- Holds and shields the pilot's camera in the nose of a quadcopter, and tilts with it from 5 to 35 degrees up.
- Datum: tilt axis, lens forward.
- Camera: 19 mm square, from 6 mm behind the axis to 3.5 mm ahead. The lens is 13 mm across and ends 14 mm ahead. It goes in from behind.
- Pivots: 3.5 mm metal necks pass through both sides and seat on the camera.
- Two fixed ears, 21.8 mm apart inside, press on the sides with about 17 N.
- Stops: at 5 degrees a floor 12.6 mm below the axis, free for contact 12.8 mm ahead of it; at 35 degrees a plate's edge 12 mm above and 1 mm behind it.
- Frequent knocks, and 60 °C in a parked van. 300 a year.

The shell is a box with a hood, open at the back for the camera. It is printed in PETG, standing on the open back with the hood upward; PLA would be soft at 60 °C.

The room inside is 19.4 mm and the walls are 1.2 mm, which makes exactly the 21.8 mm between the ears. The ears' squeeze would bend such thin walls across the 0.2 mm gap. Low round pads inside, at the pivots, carry it straight into the camera. The pivot holes are 3.8 mm.

Ahead of the body the square tapers into a round rim of 17.4 mm, level with the lens's front, so a flat surface meets plastic as well as glass. The taper also lets the nose rise past the plate's edge before the top of the shell meets it at 35 degrees.

Underneath, a cone with a 1.6 mm tip comes to rest on the floor at 5 degrees. In the print it juts about 4 mm from the hood with its underside nearly level, so it needs a support from the bed, beside the box.

The model, in CadQuery:

```python
"""Camera shell."""

import cadquery as cq

SIDES = (1, -1)
PRINT_GAP, PRINT_FIT = 0.2, 0.3  # beside a printed face; on the diameter of a printed hole
CAMERA_SPACER_NECK = 3.5
CHIN_FLOOR = 6.4
PIVOT_Y = -50
PIVOT_Z = 19
CAMERA_TILT = 5
CAMERA_W = 19
CAMERA_BACK = 6
CAMERA_FRONT = 3.5
CAMERA_R = 2.5
LENS_D = 13
LENS_NECK = 6.5
LENS_FRONT = 14
SHELL_WALL, SHELL_R, SHELL_SHOULDER, RIM_D = 1.2, 3.7, 4.4, 17.4
HOOD_AT, HOOD_W, HOOD_R = 10, 18.8, 6.8
SHELL_HALF = CAMERA_W / 2 + PRINT_GAP + SHELL_WALL
REST_AT, REST_D, REST_TIP, REST_H = 12.8, 5, 1.6, 5.5
SHELL_PAD = (6.8, 6)
CAMERA = cq.Location((0, PIVOT_Y, PIVOT_Z), (1, 0, 0), -CAMERA_TILT)


def rounded_square(width, radius, at):
    square = cq.Workplane("XZ", origin=(0, -at, 0)).rect(width, width).val()
    return square.fillet2D(radius, square.Vertices())


room = CAMERA_W + 2 * PRINT_GAP
back = cq.Workplane("XZ", origin=(0, CAMERA_BACK, 0))

shell = (
    back.rect(2 * SHELL_HALF, 2 * SHELL_HALF)
    .extrude(CAMERA_BACK + SHELL_SHOULDER)
    .edges("|Y")
    .fillet(SHELL_R)
)
hood = cq.Solid.makeLoft(
    [
        rounded_square(2 * SHELL_HALF, SHELL_R, SHELL_SHOULDER),
        rounded_square(HOOD_W, HOOD_R, HOOD_AT),
        rounded_square(RIM_D, RIM_D / 2 - 0.1, LENS_FRONT),  # the hood runs out in a round rim
    ]
)
shell = shell.union(cq.Workplane(obj=hood))

# a cone that rests on the bumper's floor at the lowest tilt
rest = CAMERA.inverse * cq.Location((0, PIVOT_Y - REST_AT, CHIN_FLOOR))
shell = shell.union(cq.Workplane(obj=cq.Solid.makeCone(REST_TIP / 2, REST_D / 2, REST_H).moved(rest)))

shell = shell.cut(
    back.rect(room, room).extrude(CAMERA_BACK + CAMERA_FRONT).edges("|Y").fillet(CAMERA_R)
)
throat = cq.Solid.makeLoft(
    [
        rounded_square(room, CAMERA_R, CAMERA_FRONT),
        rounded_square(LENS_D, LENS_D / 2 - 0.1, LENS_NECK + 2.5),
    ]
)
shell = shell.cut(cq.Workplane(obj=throat))

for side in SIDES:  # pads that take the pivot's squeeze into the camera
    pad = cq.Solid.makeCone(
        SHELL_PAD[0] / 2,
        SHELL_PAD[1] / 2,
        PRINT_GAP,
        cq.Vector(side * room / 2, 0, 0),
        cq.Vector(-side, 0, 0),
    )
    shell = shell.union(cq.Workplane(obj=pad))

shell = shell.cut(cq.Workplane("XZ").circle(LENS_D / 2 + PRINT_GAP).extrude(2 * LENS_FRONT, both=True))
shell = shell.cut(
    cq.Workplane("YZ").circle((CAMERA_SPACER_NECK + PRINT_FIT) / 2).extrude(2 * SHELL_HALF, both=True)
)

result = shell
```
